In a microscope's focus drive, the right-hand coarse knob has to turn a gear plate on the far left without play, while a 3 mm fine-focus shaft turns freely through the middle. Take the outer face of the gear plate as zero: the plate is 4 mm thick and bored 5.95 mm. A greased bearing bore of 6.02 mm follows from 4.2 to 16.2 mm, and a second bore of 6.00 mm from 95.3 to 150.8 mm. The knob's hub begins at 151 mm, has an M6 x 0.5 thread, and stops against a shoulder at 159.8 mm. The greatest torque is 0.8 N m, when the drive is forced at its end stop. The yearly need is 1,000.

The part is a torque tube with a bearing surface, so I start from drawn 303 tube and grind it to 5.95 mm between its ends. That gives 0.07 mm of play in the greased bearing and 0.05 mm in the long bore. Stainless stays clean where grease is thin.

The bore is 3.4 mm, which leaves 0.2 mm all round the fine shaft. A knurl 6.00 mm across holds the left end in the gear plate by interference, so nothing projects into the gears. The right end carries the M6 x 0.5 thread for 7.5 mm, then a plain 5.3 mm pilot that meets the hub's shoulder.

The thread root, about 5.4 mm across, is the weak section under torque: 800 N mm over 26 mm³ is 31 MPa. The hub needs thread locker, because turning one way tends to unscrew it.

CAD program (CadQuery, mm):

```python
"""Coarse tube. z runs from the gear plate to the right-hand knob; the plate's outer face, zero in the brief, is at z = -88.8."""

import cadquery as cq

RUN = 0.05
TUBE_D = 6
TUBE_BORE = 3.4
GEAR_X = -80
SLEEVE_END = 62
GEAR_PLATE_Z = 4.8
DISC_Z = 8.8
TUBE_END = 71

tube = (
    cq.Workplane("XY", origin=(0, 0, GEAR_X - DISC_Z))
    .circle(TUBE_D / 2)
    .extrude(DISC_Z - GEAR_PLATE_Z)
    .faces(">Z")
    .workplane()
    .circle((TUBE_D - RUN) / 2)
    .extrude(SLEEVE_END - GEAR_X + GEAR_PLATE_Z)
    .faces(">Z")
    .workplane()
    .circle(TUBE_D / 2)
    .extrude(TUBE_END - 1.5 - SLEEVE_END)
    .faces(">Z")
    .workplane()
    .circle(5.3 / 2)
    .extrude(1.5)
    .faces(">Z")
    .workplane()
    .hole(TUBE_BORE)
)

result = tube
```
